Fog leaves the tank of a disinfection robot through an upright PVC pipe, 63 mm outside with a 3 mm wall and about 460 mm long. This part joins the pipe to the tank's access cover, a PVC plate 6 mm thick with a 56.1 mm hole. It must hold the pipe upright and tight, let condensate run back into the tank, and leave a way for the fog of at least 46 mm, the narrowest place further up. A seal at the pipe's top drags on it with about 15 N, up and down. For service, the cover is pulled up with this part and the pipe, which run into a 73 mm hole above. The liquid is dilute peroxide or hypochlorous acid. Plan for 300 a year.

Pipe and cover are both PVC, so a PVC fitting can be solvent-cemented to each, with no seal to age. I turn it from thick-walled pipe, which wastes less than solid bar.

Upward it has a socket of 63.3 mm, 38 mm deep, with a 1 mm lead-in. That depth holds the pipe upright and spreads the seal's 15 N over a long joint. Downward a 56 mm spigot fills the cover's full 6 mm, and a shoulder 7 mm wide rests on top and squares the pipe to the plate.

A floor 3 mm thick stops the pipe. Its bore is 50.6 mm, wider than the fog's narrowest place, and lets condensate fall through. The outside is 70 mm, which leaves 3.35 mm of wall round the socket and passes the 73 mm hole with 1.5 mm on each side.

CAD program (build123d, mm):

```python
"""Tube socket."""

from build123d import *

ACCESS_T = 6
OUTER_TUBE_D = 63
INNER_TUBE_D = 50
FITTING_D, FITTING_DEPTH, FITTING_FLOOR, FITTING_SPIGOT, CEMENT_PLAY = 70, 38, 3, 56, 0.3  # solvent sockets to ISO 727


def rounded(points):
    """A polygon; a third number is the radius of that corner."""
    with BuildSketch() as outline:
        Polygon(*[p[:2] for p in points], align=None)
        for x, y, r in (p for p in points if len(p) == 3):
            fillet(outline.vertices().sort_by_distance((x, y, 0))[0], r)
    return outline.sketch


def turned(profile, mode=Mode.ADD):
    revolve(Plane.XZ * rounded(profile), Axis.Z, mode=mode)


GUIDE_BORE = INNER_TUBE_D + 0.6
SOCKET_SIDE = [((OUTER_TUBE_D + CEMENT_PLAY) / 2 + r, z) for r, z in ((1, FITTING_DEPTH), (0, FITTING_DEPTH - 1), (0, 0))]
SPIGOT_SIDE = [(r, z - FITTING_FLOOR) for r, z in ((FITTING_SPIGOT / 2 - 0.5, -ACCESS_T), (FITTING_SPIGOT / 2, 0.5 - ACCESS_T), (FITTING_SPIGOT / 2, 0), (FITTING_D / 2, 0))]

with BuildPart() as fitting:
    turned([*SOCKET_SIDE, (GUIDE_BORE / 2, 0), (GUIDE_BORE / 2, SPIGOT_SIDE[0][1]), *SPIGOT_SIDE, (FITTING_D / 2, FITTING_DEPTH)])

result = fitting.part
```
